Design the body of a self-propelled rescue buoy. It floats everything, gives an 80 kg swimmer room for the chest and two hand-holds, and carries all fittings.

Coordinates in mm from centre line, stern and floor:
- Thrusters: axes x ±300, z 90; seats at z 187; four M5 each, ±43 across, y 24 and 132. Each pushes 230 N.
- Drive modules, 74 × 138: seats at (±300, 228, 148), falling 14° forward.
- Hatch ring, 240 across: seat (0, 622, 203), twelve M4 at radius 113. A 209 battery bay drops through to z 13.
- Console, 203 × 67: foot (0, 759, 217.5), facing aft at 30°.
- Rider sensor, 64 × 27: (0, 394, 185), facing aft at 17°.
- Button pods: (±230, 747, 157.5), posts to z 126.8.
- Rubber fender: ahead of y 838.
- Rubber grips on the hand-holds: two M3 each, from below.
- Membrane vents, M12: one under each pod.

Limits 1,100 × 900 × 300. Sea, sun, 3 m drops at 15.1 kg. 1,000 a year.

A closed, hollow body this large, at 1,000 a year, suits rotational moulding: the mould is light, and the hand bars come in the same piece. I choose HDPE, 3.5 mm thick, because it survives drops that would crack a stiff laminate.

The body is one chamber with dozens of sealed holes. Empty, it would sink under the swimmer after one puncture or failed seal. So I put in six air bags of welded, TPU-coated nylon, like a kayak's, three long ones down each side. They go in flat through the hatch hole, after the cables and before the bay, and are then blown up. Foam blocks would have to be cut round every cable; slack bags give way to cables, fittings and bay.

The hull displaces 62 litres. The wall takes 4 and the bay's way down 7, which leaves 51. Each bag gets 5.5 litres of air at 20 °C, 33 in all, and is made for 6.5, since at 60 °C the air grows to 6.3. If one bursts, the other five hold 27.5 litres, or 25 in water of 5 °C and 0.3 m down. At 0.1 kg a bag, a flooded hull then keeps at least 25 − 0.6 − 15.1 = 9 kg of lift for the swimmer. The bags bring the buoy to 15.7 kg, so a 3 m drop carries 4% more energy than at the brief's 15.1 kg.

Bags lose air over time, so once a year the bay comes out and they are checked and topped up. Of the bay's designer I ask a cover over the open power board, 104 × 88 mm and at most 20 mm deep, so that no bag lies on its joints.

The plan is a horseshoe. Its gap, 410 mm wide and 345 mm deep, takes the swimmer's body, and the deck dips there for the chest. The hand bars are 28 × 36 mm and well rounded.

Most fittings sit in their own recesses. Most rims are generously rounded, since powder gathers in tight corners. Thrust acts 97 mm below the thruster seat: 230 N × 97 mm = 22 N·m, or about 103 N per screw with the rows 108 mm apart. The seat is the roof of a hollow, and the screws lie in its corners, beside the stiffening side walls.

Holes are drilled and openings routed afterwards. The wall's thickness scatters, so the seats for the pods' posts are spot-faced to depth.

The model, in build123d:

```python
"""Hull."""

import math
from functools import cache
from build123d import *

LENGTH, BEAM, HEIGHT = 980, 780, 260
WALL = 3.5
SKIN_TOLERANCE = 0.05  # to which the moulding's free-form faces are modelled
BUMPER_T = 3
GUNWALE = [(0, LENGTH - BUMPER_T), (45, 966), (81, 935), (148, 839), (221, 705), (281, 572), (335, 409), (372, 235), (385, 100), (388, -20)]
NOTCH_R, NOTCH_Y = 205, 140  # the gap between the legs
FAN_FRAMES, LEG_FRAMES, LEG_FRAME_PITCH = 28, 7, 22  # frames fan out from the notch's centre, then run down the legs
FRAME_POINTS, STRAKES = 36, [-13, -9, -5, 3, 12, 23, 31, 40, 44, 47, 50, 54, 59]  # points on deck and on bottom, and those at which the strakes meet
DECK_Z, LEG_RISE, BOW_DROP = 220, 22, 18  # heights
SHEER_Z, SHEER_RISE = 142, 53  # the widest line, at the bow and higher at the stern
RIM_Z, RIM_DROP = 142, 58  # the same round the notch, at the stern and lower ahead
SHOULDER, LIP = 110, 30  # how far in the outer and the inner edge are rounded
SCOOP_MID, SCOOP_LEG, SCOOP_DEPTH = 142, 52, 56  # the hollow for the rider's chest
LEG_FLOOR_Z, BELLY_Y, BELLY_ANGLE, RAKE_Y, RAKE_ANGLE = 126, 325, 28, 790, 22  # the bottom
FACET_Y, STERN_Z = 164, 207
STERN_SLOT, SLOT_X, SLOT_PITCH, SLOT_Y, SLOT_DEPTH = (58, 19), 304.5, 75, 76, 4
DIMPLE_R, DIMPLE_Y, DIMPLE_DEPTH = 17, 33, 3
HUMP = [(725, 279, (90, 267), (128, 234), (156, 207), (176, 184)),
        (760, 274, (80, 263), (113, 233), (138, 206), (157, 184)),
        (795, 267, (68, 257), (96, 230), (119, 204), (137, 183)),
        (830, 258, (54, 250), (78, 224), (98, 201), (116, 181)),
        (862, 246, (41, 239), (61, 217), (80, 197), (98, 179)),
        (892, 229, (29, 224), (46, 207), (63, 192), (80, 175)),
        (918, 207, (20, 204), (32, 196), (46, 185), (62, 170)),
        (946, 172, (13, 171), (22, 169), (31, 165), (42, 159))]
BAR_CENTRE, BAR_R, BAR_W, BAR_H, BAR_EDGE = (93, 622), 215, 28, 36, 13  # the hand bar is an arc
BAR_ANGLES, GRIP_ANGLES = (1, 32), (1.5, 30.5)
GRIP_SCREW_ANGLE = 10  # each side of the grip's middle, underneath
HANDLE_TOP = SHEER_Z + BAR_H / 2
HANDLE_KNEE, HANDLE_HEEL, HANDLE_SWEEP = 62, 46, 58
SCALLOP_AT, SCALLOP_R = (328, 692), 97  # room for the knuckles
POD_AT, POD_ANGLE, POD_SINK = (230, 747), -42, 2.5
POD_OUTLINE = [(-54, 6), (9, -22), (18, -13), (32, -10), (34, 13), (-4, 15)]  # corners, along and across the row of buttons
BUTTON_PITCH, POD_OPENING = 28, 18
POST_SEAT_D, POST_SEAT_DEPTH = 11, 30.7  # spot face for the pod's post, below the gasket's seat; the moulded wall's thickness scatters
HATCH_Y, HATCH_WELL_R, HATCH_FLOOR_Z, HATCH_HOLE_D = 622, 122.5, 203, 211
COLLAR_SCREW_R, COLLAR_SCREWS = 113, 12
KEEL_PAD, KEEL_SINK = (170, 140), 5  # the bay stands on it
PANEL_Y, PANEL_TILT = 755, 30  # the face of the hump that looks at the rider
PANEL_SINK = 4
CONSOLE_OPENING = [(-80, 13.5), (80, 13.5), (80, 27), (73, 37), (53, 37), (53, 55), (-53, 55), (-53, 37), (-73, 37), (-80, 27)]
ROUTER_R = 3  # in the opening's corners
CONSOLE_SCREWS = [(-88, 10), (88, 10), (-30, 7.5), (30, 7.5), (-61, 45), (61, 45), (0, 62)]
SENSOR_Y, SENSOR_Z, SENSOR_TILT, SENSOR_SIZE = 394, 185, 17, (64, 27)
SENSOR_SCREW_X, SENSOR_CABLE_D = 23, 10
THRUSTER_X, THRUSTER_Z, DUCT_FRONT = 300, 90, 152
SADDLE_Z, SADDLE_W, SADDLE_R = 187, 112, 93
THRUSTER_BOLTS = [(x, y) for x in (-43, 43) for y in (24, 132)]  # in the saddle's corners, where its roof is stiff
PYLON_Y, PHASE_HOLE_D = 128, 14
ESC_SIZE, ESC_Y = (74, 138), 228
CHANNEL_Z, CHANNEL_W, CHANNEL_ANGLE = 148, 116, 14  # leads the water to the duct; the speed controller lies on its roof
ESC_SCREWS = [(0, 20), (-21, -45), (21, -45)]
ESC_PORTS, ESC_PORT_D = [(0, -48), (0, 48)], 24  # phase leads aft, supply and command forward
BUMPER_SCREWS = [(0, 905), (-62, 860), (62, 860)]  # underneath
INSERT_HOLE = {3: 5, 4: 6, 5: 7}
VENT_D = 12
VENT_AT = (-16, -3)


def polar(r, angle, centre=(0, 0)):
    return (centre[0] + r * math.cos(math.radians(angle)), centre[1] + r * math.sin(math.radians(angle)))


def slope(angle):
    return math.tan(math.radians(angle))


SIDES = (1, -1)  # starboard, port
UP = (Align.CENTER, Align.CENTER, Align.MIN)
FLIP = Rot(180, 0, 0)
FACET = Plane((0, 0, STERN_Z), (1, 0, 0), (0, STERN_Z - DECK_Z - LEG_RISE, FACET_Y))
PANEL = Plane((0, PANEL_Y, DECK_Z), (1, 0, 0), Vector(0, 0, 1).rotate(Axis.X, PANEL_TILT))
HATCH = Pos(0, HATCH_Y, 0)
CONSOLE = PANEL.offset(-PANEL_SINK).location
SENSOR = Pos(0, SENSOR_Y, SENSOR_Z) * Rot(SENSOR_TILT, 0, 0)
PODS = [Pos(s * POD_AT[0], POD_AT[1], HANDLE_TOP - POD_SINK) * Rot(0, 0, s * POD_ANGLE) for s in SIDES]
ESCS = [Pos(s * THRUSTER_X, ESC_Y, CHANNEL_Z) * Rot(-CHANNEL_ANGLE, 0, 0) for s in SIDES]
GRIPS = [Pos(s * BAR_CENTRE[0], BAR_CENTRE[1], SHEER_Z) * Rot(0, 0, 90 - s * (90 - sum(GRIP_ANGLES) / 2)) for s in SIDES]
GRIP_HOLES = [Pos(*polar(BAR_R - BAR_W / 2, s * GRIP_SCREW_ANGLE), -BAR_H / 2) * FLIP for s in SIDES]
GRIP_SEATS = [grip * hole for grip in GRIPS for hole in GRIP_HOLES]
VENTS = [pod * Pos(s * VENT_AT[0], VENT_AT[1], POD_SINK - BAR_H) * FLIP for s, pod in zip(SIDES, PODS)]
COLLAR_HOLES = [polar(COLLAR_SCREW_R, (k + 0.5) * 360 / COLLAR_SCREWS) for k in range(COLLAR_SCREWS)]


def ease(v, start, end):
    """0 at start, 1 at end, level at both."""
    f = min(max((v - start) / (end - start), 0), 1)
    return f * f * (3 - 2 * f)


def knee(v, blend):
    """0 below zero and v above, with the corner blended."""
    return max(v, 0) if abs(v) >= blend else (v + blend) ** 2 / (4 * blend)


def quarter(distance, run):
    """How much of an elliptic edge is still to rise, at a distance from the outline."""
    return 1 - math.sqrt(1 - (1 - min(max(distance / run, 0), 1)) ** 2)


@cache
def gunwale():
    return Edge.make_spline([Vector(-x, y) for x, y in GUNWALE[:0:-1]] + [Vector(p) for p in GUNWALE])


def sheer(y):
    return SHEER_Z + SHEER_RISE * ease(y, 480, 80)


def notch_rim(y):
    return RIM_Z - RIM_DROP * ease(y, 185, 350)


def scoop_run(x, y):
    return SCOOP_LEG + (SCOOP_MID - SCOOP_LEG) * math.exp(-(math.degrees(math.atan2(abs(x), y - NOTCH_Y)) / 37) ** 3)


def heights(x, y):
    """Deck and bottom over a point of the plan."""
    outer = gunwale().distance_to((x, y, 0))
    inner = math.hypot(x, max(y - NOTCH_Y, 0)) - NOTCH_R
    edge, rim = sheer(y), notch_rim(y)
    deck = DECK_Z + LEG_RISE * ease(y, 520, 150) - BOW_DROP * ease(y, 730, 1000) - SCOOP_DEPTH * knee(1 - inner / scoop_run(x, y), 0.2)
    belly = slope(BELLY_ANGLE) * knee(y + 160 * ease(abs(x), 300, 90) - BELLY_Y, 55)  # reaches further aft between the legs
    keel = knee(LEG_FLOOR_Z - belly, 40) + slope(RAKE_ANGLE) * knee(y - RAKE_Y, 90)
    bilge = 30 + 0.45 * (LEG_FLOOR_Z - keel)
    return (deck - (deck - edge) * quarter(outer, SHOULDER) - (deck - rim) * quarter(inner, LIP),
            keel + (edge - keel) * quarter(outer, bilge) + (rim - keel) * quarter(inner, 0.7 * bilge))


@cache
def frames():
    """Points round each frame, from the port stern by the bow to the starboard stern: out over the deck and back under the bottom."""
    fan = [30 * k / FAN_FRAMES + 81 * ease(k / FAN_FRAMES, 0, 1.5) for k in range(FAN_FRAMES + 1)]  # 0 to 90 degrees, closest at the bow
    rays = [Axis((0, NOTCH_Y, 0), polar(1, 90 - a)) for a in fan] + [Axis((0, NOTCH_Y - k * LEG_FRAME_PITCH, 0), (1, 0, 0)) for k in range(1, LEG_FRAMES + 1)]
    rows = []
    for ray in rays:
        start = ray.position + ray.direction * NOTCH_R
        end = gunwale().closest_points(Edge.make_line(start, start + ray.direction * LENGTH))[0]
        crest = 0.5  # crowds the points toward the notch
        shares = [(1 - math.cos(math.pi * k / FRAME_POINTS)) / 2 for k in range(FRAME_POINTS + 1)]
        plan = [start + (end - start) * (c * crest / (1 - c + c * crest)) for c in shares]
        spots = [(p.X, p.Y, *heights(p.X, p.Y)) for p in plan]
        rows.append([Vector(x, y, top) for x, y, top, _ in spots] + [Vector(x, y, low) for x, y, _, low in spots[-2:0:-1]])
    return [[Vector(-p.X, p.Y, p.Z) for p in row] for row in rows[:0:-1]] + rows


def sunk(rows, t, closed):
    """A net of points moved in by t along its normals; the end rows stay in their planes."""
    def tangent(before, here, after):
        return sum((v.normalized() for v in (here - before, after - here) if v.length), Vector())

    out = []
    for i, row in enumerate(rows):
        ring = [row[-1 if closed else 0], *row, row[0 if closed else -1]]
        moved = []
        for k, p in enumerate(row):
            along = tangent(rows[max(i - 1, 0)][k], p, rows[min(i + 1, len(rows) - 1)][k])
            q = p - along.cross(tangent(*ring[k:k + 3])).normalized() * t
            moved.append(q if 0 < i < len(rows) - 1 else Vector(q.X, p.Y, q.Z))
        out.append(moved)
    return out


@cache
def float_body(t):
    """The horseshoe, lofted through its frames, t inside the skin."""
    wires = []
    for row in sunk(frames(), t, closed=True):
        wires.append(Wire([Edge.make_spline([row[k] for k in range(a, b + 1)], [(row[a + 1] - row[a - 1]) / 2, (row[b + 1] - row[b - 1]) / 2 if b < STRAKES[-1] else row[b] - row[b - 1]],
                                            parameters=list(range(b + 1 - a)), scale=False) for a, b in zip(STRAKES, STRAKES[1:])]))
    return Solid.make_loft(wires)


@cache
def hump(t):
    rows = []
    for y, ridge, *side in HUMP:
        points = [Vector(x, y, z) for x, z in side[::-1]] + [Vector(0, y, ridge)] + [Vector(-x, y, z) for x, z in side]
        line = Edge.make_spline(points)
        rows.append([line @ (k / 24) for k in range(25)])
    wires = []
    for row in sunk(rows, t, closed=False):
        roots = [Vector(p.X / 2, p.Y, SHEER_Z - 10) for p in (row[-1], row[0])]
        wires.append(Wire([Edge.make_spline(row, parameters=list(range(25))), *Wire.make_polygon([row[-1], *roots, row[0]], close=False).edges()]))
    with BuildPart() as body:
        add(Solid.make_loft(wires))
        split(bisect_by=PANEL.offset(-t), keep=Keep.BOTTOM)
        fillet(body.edges().sort_by(Axis.Z)[-1], 5 if t else 6)
    return body.part


@cache
def handle(t):
    """The starboard loop; its inboard part lies buried in the float."""
    aft, fore = BAR_ANGLES
    knee_at, heel_at = polar(BAR_R - HANDLE_KNEE, fore, BAR_CENTRE), polar(BAR_R - HANDLE_HEEL, aft, BAR_CENTRE)
    eye, inside = 14, BAR_R - BAR_W
    eye_at = polar(inside - eye, fore - 4, BAR_CENTRE)
    with BuildPart() as loop:
        with BuildSketch(Plane.XY.offset(SHEER_Z)):
            with BuildLine():
                heel = CenterArc(heel_at, HANDLE_HEEL - t, -80, 80 + aft)
                CenterArc(BAR_CENTRE, BAR_R - t, aft, fore - aft)
                bend = CenterArc(knee_at, HANDLE_KNEE - t, fore, HANDLE_SWEEP - fore)
                Polyline(bend @ 1, bend @ 1 + (bend % 1) * 140, (125, 700), heel @ 0 - (heel % 0) * 75, heel @ 0)
            make_face()
            with BuildLine():
                heel = CenterArc(heel_at, HANDLE_HEEL - BAR_W + t, -100, 100 + aft)
                CenterArc(BAR_CENTRE, inside + t, aft, fore - 4 - aft)
                bend = CenterArc(eye_at, eye + t, fore - 4, 100)
                Polyline(bend @ 1, bend @ 1 + (bend % 1) * 45, heel @ 0 - (heel % 0) * 35, heel @ 0)
            make_face(mode=Mode.SUBTRACT)
        extrude(amount=BAR_H / 2 - t, both=True)
        rims = loop.edges().filter_by(Plane.XY)
        fillet([e for e in rims if max(v.X for v in e.vertices()) > 225], BAR_EDGE - t)
    return loop.part


def well(outline, radius, t, height=30):
    """What a recess takes out of the moulding: its floor on z = 0, its corner rounded, all grown by t."""
    with BuildPart() as cutter:
        with BuildSketch(Plane.XY.offset(-t)):
            add(outline)
            if t:
                offset(amount=t)
        extrude(amount=height)
        fillet(cutter.edges().group_by(Axis.Z)[0], radius + t)
    return cutter.part


def rounded(size, radius):
    with BuildSketch() as outline:
        RectangleRounded(*size, radius)
    return outline.sketch


def oval(length, width, rotation=0):
    with BuildSketch() as outline:
        SlotOverall(length, width, rotation) if length > width else Circle(width / 2)
    return outline.sketch


def pod_outline(grow=0.0):
    with BuildSketch() as outline:
        Polygon(*POD_OUTLINE, align=None)
        fillet(outline.vertices().sort_by(Axis.X)[0], 3)
        fillet(outline.vertices().sort_by_distance(POD_OUTLINE[5])[0], 60)
        fillet(outline.vertices().sort_by_distance(POD_OUTLINE[2])[0], 14)
        fillet([outline.vertices().sort_by_distance(POD_OUTLINE[k])[0] for k in (1, 3, 4)], 4)
        if grow:
            offset(amount=grow)
    return outline.sketch


def console_outline(grow=0.0):
    with BuildSketch() as outline:
        with BuildLine():
            Polyline((-68, 54), (-105, 2), (105, 2), (68, 54))
            ThreePointArc((68, 54), (0, 69), (-68, 54))
        make_face()
        fillet(outline.vertices().group_by(Axis.Y)[-1], 35)
        fillet(outline.vertices().group_by(Axis.Y)[0], 4)
        if grow:
            offset(amount=grow)
    return outline.sketch


def console_opening():
    """In plan, as the router's centre runs round it: it is cut straight down through the sloping wall."""
    with BuildSketch() as outline:
        Polygon(*[tuple((CONSOLE * Pos(*p, -WALL)).position)[:2] for p in CONSOLE_OPENING], align=None)
        offset(amount=-ROUTER_R, kind=Kind.INTERSECTION)
    return outline.sketch


def saddle_outline():
    """The hollow under a leg's end, round the duct and the pylon's flange."""
    with BuildSketch() as outline:
        Circle(SADDLE_R)
        Trapezoid(SADDLE_W + 2 * (SADDLE_Z - THRUSTER_Z) * slope(10), SADDLE_Z - THRUSTER_Z, 80, align=(Align.CENTER, Align.MIN))
        Rectangle(BEAM, HEIGHT, align=(Align.CENTER, Align.MIN), mode=Mode.INTERSECT)
        fillet(outline.vertices(), 7)
    return outline.sketch


def recesses(t):
    """What the mould takes out of the starboard half, and the radii of each one's rim, outside and inside; powder gathers in tight corners."""
    return [(FACET.offset(-t) * Pos(-BEAM, -2 * FACET_Y) * Solid.make_box(2 * BEAM, 4 * FACET_Y, 80), 7, 3.5),
            (HATCH * Pos(0, 0, HATCH_FLOOR_Z) * Rot(0, 0, 180) * well(oval(2 * HATCH_WELL_R, 2 * HATCH_WELL_R), 2, t), 6, 3.2),
            (ESCS[0] * Pos(0, -8) * FLIP * well(rounded((CHANNEL_W, ESC_SIZE[1] + 60), 24), 19, t, 70), 11, 7.5),
            (Pos(THRUSTER_X, DUCT_FRONT + 4, THRUSTER_Z) * Rot(90, 0, 0) * well(saddle_outline(), 3, t, 190), 8, 4.5),
            (HATCH * Pos(0, 0, KEEL_SINK) * FLIP * well(rounded(KEEL_PAD, 30), 12, t), 7, 3.5),
            (CONSOLE * well(console_outline(2), 0.7 if t else 1.5, t, 14), 0, 2),
            (SENSOR * well(oval(SENSOR_SIZE[0] + 4, SENSOR_SIZE[1] + 4), 1.5, t), 6, 2.5),
            (PODS[0] * well(pod_outline(1.5), 1.5, t, 8), 0, 2),
            (FACET * Pos(SLOT_X, DIMPLE_Y, DIMPLE_R - DIMPLE_DEPTH) * Rot(0, -90, 0) * Solid.make_sphere(DIMPLE_R + t), 0, 0),
            *[(FACET * Pos(SLOT_X + s * SLOT_PITCH / 2, SLOT_Y, -SLOT_DEPTH) * well(oval(*STERN_SLOT, 90), 5, t), 5, 1.5) for s in SIDES]]


@cache
def half_float(t):
    """The starboard half of float and hump."""
    with BuildPart() as form:
        add(float_body(t))
        add(hump(t))
        split(bisect_by=Plane.YZ)
    return form.part


@cache
def half_moulding(t):
    """The starboard half of the hull as a solid, t inside its skin: 0 is the face of the mould, WALL the room within."""
    with BuildPart() as form:
        add(half_float(t))
        with Locations((*SCALLOP_AT, SHEER_Z)):
            Cylinder(SCALLOP_R + t, HEIGHT, rotation=(0, 0, 90), mode=Mode.SUBTRACT)
        add(handle(t))
        fillet(form.edges(Select.NEW), 5 + t)
        for recess, outside, inside in recesses(t):
            add(recess, mode=Mode.SUBTRACT)
            if radius := inside if t else outside:
                fillet([e for e in form.edges(Select.NEW) if (e @ 0.5).X > 1e-3], radius)
        add(Pos(0, t - 50) * Solid.make_box(BEAM, 50, 2 * HEIGHT), mode=Mode.SUBTRACT)  # the transom
        if t:
            chamfer(form.edges(Select.NEW), 1.9)
        else:
            fillet(form.edges(Select.NEW), 5.5)
    return form.part


def off_centre(half):
    """The faces of a half that don't lie in the centre plane."""
    return [f for f in half.faces() if any(abs((e @ 0.5).X) > 1e-4 for e in f.edges())]


def both_halves(half):
    skin = off_centre(half)
    return Solid(Shell(skin + [f.mirror(Plane.YZ) for f in skin]))


@cache
def bumper_seats():
    """Planes on the bottom of the bow, facing out."""
    def bottom(x, y):
        return Vector(x, y, heights(x, y)[1])

    ways = [(bottom(x, y), bottom(x + 1, y) - bottom(x - 1, y), bottom(x, y + 1) - bottom(x, y - 1)) for x, y in BUMPER_SCREWS]
    return [Plane(at, across, ahead.cross(across)).location for at, across, ahead in ways]


@cache
def insert_seats():
    """Thread and seats of the rivet nuts for each fitting; z points out of the hull."""
    return {"collar": (4, [HATCH * Pos(*p, HATCH_FLOOR_Z) for p in COLLAR_HOLES]),
            "bumper": (4, bumper_seats()),
            "console": (3, [CONSOLE * Pos(p) for p in CONSOLE_SCREWS]),
            "sensor": (3, [SENSOR * Pos(s * SENSOR_SCREW_X, 0) for s in SIDES]),
            "grip": (3, GRIP_SEATS),
            "thruster": (5, [Pos(s * THRUSTER_X + x, y, SADDLE_Z) * FLIP for s in SIDES for x, y in THRUSTER_BOLTS]),
            "controller": (5, [esc * Pos(p) * FLIP for esc in ESCS for p in ESC_SCREWS])}


def hull_holes():
    """Seat and diameter of every drilled hole."""
    return ([(seat, INSERT_HOLE[thread]) for thread, seats in insert_seats().values() for seat in seats]
            + [(SENSOR, SENSOR_CABLE_D)]
            + [(vent, VENT_D + 0.2) for vent in VENTS]
            + [(pod * Pos(0, 0, POD_SINK - BAR_H) * FLIP, 4.5) for pod in PODS]
            + [(Pos(s * THRUSTER_X, PYLON_Y, SADDLE_Z) * FLIP, PHASE_HOLE_D) for s in SIDES]
            + [(esc * Pos(p) * FLIP, ESC_PORT_D) for esc in ESCS for p in ESC_PORTS])


# The room inside also takes six air bags, 33 litres in all, that keep a flooded hull afloat; they have no fixed shape
outside, inside = half_moulding(0), half_moulding(WALL)
section, room = (half.faces().filter_by(Plane.YZ).sort_by(Axis.X)[0] for half in (outside, inside))
with BuildPart() as hull:
    add(Solid(Shell([*off_centre(outside), *off_centre(inside), Face(section.outer_wire(), [room.outer_wire()])])))
    with BuildSketch(HATCH * Pos(0, 0, HATCH_FLOOR_Z) * Rot(0, 0, 180)):
        Circle(HATCH_HOLE_D / 2)
    with BuildSketch(PODS[0]):
        SlotCenterToCenter(BUTTON_PITCH, POD_OPENING)
    extrude(amount=WALL + 2, both=True, mode=Mode.SUBTRACT)
    with Locations(PODS[0] * Pos(0, 0, -POST_SEAT_DEPTH)):
        Cylinder(POST_SEAT_D / 2, WALL, align=UP, mode=Mode.SUBTRACT)
    with BuildSketch(Plane.XY.offset(HATCH_FLOOR_Z)):
        add(console_opening())
        offset(amount=ROUTER_R)
    extrude(amount=HEIGHT, mode=Mode.SUBTRACT)
    add([seat * Pos(0, 0, -WALL - 2) * Solid.make_cylinder(d / 2, WALL + 4) for seat, d in hull_holes() if seat.position.X > -1], mode=Mode.SUBTRACT)
whole = both_halves(hull.part)
for joint in (*whole.edges(), *whole.vertices()):
    joint.wrapped.TShape().Tolerance(SKIN_TOLERANCE)

result = whole
```
